The last gear of a toy's lifting gearbox is also half of its safety clutch. It turns loose on a 3 mm steel spindle and drives a crank until a child forces the crank; then it must slip at about 0.3 N m and catch again.

Measure from the crank's face, away from the crank. Six acetal face teeth stand 1.2 mm out of that face, between radii 4.4 and 6.7, with 45 degree flanks and tips 0.8 wide. A coil spring, 7.4 outside and 5.8 inside, pushes the gear toward the crank with 19 N. It is 6.4 long when fitted and bears on a collar at 9.6 mm.

The driving pinion is acetal: 10 teeth, module 0.7, shifted +0.3, from 1.0 to 6.8 mm, 16.1 mm off the spindle. Reduction 3.6 to 1. Greased; 200,000 a year.

Clutch and gear share one short spindle, so the gear wraps round the spring. A recess, 20 mm across and 3.2 deep, puts the spring's seat at 3.2 mm, exactly its fitted length from the collar. A 5.5 mm boss inside the coil keeps it central.

The gear has 36 teeth, shifted in by 0.3, and is 4.8 mm wide. At 0.3 N m each tooth sees 0.3 / 0.0126 = 24 N. When the clutch jumps, the gear backs off by 1.1 mm and still has 4.1 mm of its width in the pinion.

Toward the crank stands a ring 14 mm across. Its six pockets copy the crank's teeth with 0.03 of play, and have room at both ends so that the teeth turn out freely. The ring stops 0.1 short of the crank's face.

It is moulded in nylon, tough under the clutch's blows and unlike the acetal on both sides. The gate sits inside the ring, where its scar must be trimmed to less than 0.07: the spring takes up the 0.03 of play, and leaves no more of the 0.1 gap. Slip torque depends on friction and must be tested.

The model, in CadQuery:

```python
"""Output gear, about z. The crank's face is at z = -1.6, and distances from it run toward -z."""

from math import acos, cos, degrees, pi, radians, sin, tan
import cadquery as cq


def polar(centre, radius, angle):
    return centre[0] + radius * cos(radians(angle)), centre[1] + radius * sin(radians(angle))


RIB_DRAFT = 0.7
OUTPUT_MODULE = 0.7
SHIFT = 0.3
BACKLASH = 0.1
OUTPUT_TEETH = 36
SPINDLE = 3
CRANK_T, OUTPUT_Y, OUTPUT_W, SPRING_SEAT_Y = 3.2, -3.2, 4.8, -4.8
CLUTCH_R, CLUTCH_INNER, CLUTCH_TEETH, CLUTCH_H, CLUTCH_TIP, CLUTCH_FLANK = 7, 4.4, 6, 1.2, 0.8, 45
CLUTCH_WIRE = 0.8
CLUTCH_SPRING_D = 7.4


def toothed(teeth, module, z0, z1):
    """Involute teeth of 20 degrees. The wheel is shifted in."""
    shift = -SHIFT
    pitch = module * teeth / 2
    base, root, tip = pitch * cos(radians(20)), pitch + module * (shift - 1.25), pitch + module * (shift + 0.9)
    involute = lambda r: tan(acos(min(base / r, 1))) - acos(min(base / r, 1))
    half = lambda r: degrees((module * (pi / 2 + 2 * shift * tan(radians(20))) - BACKLASH / 2) / (2 * pitch) + involute(pitch) - involute(r))
    start = max(base, root)
    radii = (start, (start + tip) / 2, tip)
    outline = cq.Workplane("XY", origin=(0, 0, z0)).moveTo(*polar((0, 0), start, -half(start)))
    for k in range(teeth):
        middle = k * 360 / teeth
        following = middle + 360 / teeth - half(start)
        rise, fall = ([polar((0, 0), r, middle + way * half(r)) for r in radii] for way in (-1, 1))
        outline = (
            outline.threePointArc(rise[1], rise[2])
            .lineTo(*fall[2])
            .threePointArc(fall[1], fall[0])
            .lineTo(*polar((0, 0), root, middle + half(start)))
            .lineTo(*polar((0, 0), root, following))
        )
        if k < teeth - 1:
            outline = outline.lineTo(*polar((0, 0), start, following))
    return outline.close().extrude(z1 - z0)


def clutch_tooth(z, inner, outer, play=0):
    """A face tooth between two radii, which stands on z and points to -z."""
    tip = CLUTCH_TIP / 2 + play
    root = tip + CLUTCH_H * tan(radians(CLUTCH_FLANK))
    return (
        cq.Workplane("YZ", origin=(inner, 0, 0))
        .polyline([(-root, z + 0.01), (-tip, z - CLUTCH_H - play), (tip, z - CLUTCH_H - play), (root, z + 0.01)])
        .close()
        .extrude(outer - inner)
    )


back = OUTPUT_Y - OUTPUT_W
gear = toothed(OUTPUT_TEETH, OUTPUT_MODULE, back, OUTPUT_Y)

spring_room = cq.Workplane("XY", origin=(0, 0, back)).circle(20 / 2).extrude(SPRING_SEAT_Y - back, taper=3)
spring_post = (
    cq.Workplane("XY", origin=(0, 0, SPRING_SEAT_Y))
    .circle((CLUTCH_SPRING_D - 2 * CLUTCH_WIRE - 0.3) / 2)
    .extrude(back - 0.6 - SPRING_SEAT_Y, taper=RIB_DRAFT)
)
clutch = cq.Workplane("XY", origin=(0, 0, OUTPUT_Y)).circle(CLUTCH_R).extrude(-CRANK_T / 2 - 0.1 - OUTPUT_Y)
gear = gear.cut(spring_room).union(spring_post).union(clutch)

tooth = clutch_tooth(-CRANK_T / 2, CLUTCH_INNER - 0.7, CLUTCH_R + 0.2, 0.03)  # with room at both ends, so that the teeth turn out freely
for k in range(CLUTCH_TEETH):
    gear = gear.cut(tooth.rotate((0, 0, 0), (0, 0, 1), k * 360 / CLUTCH_TEETH))

result = gear.cut(cq.Workplane("XY").circle((SPINDLE + 0.15) / 2).extrude(20, both=True))
```
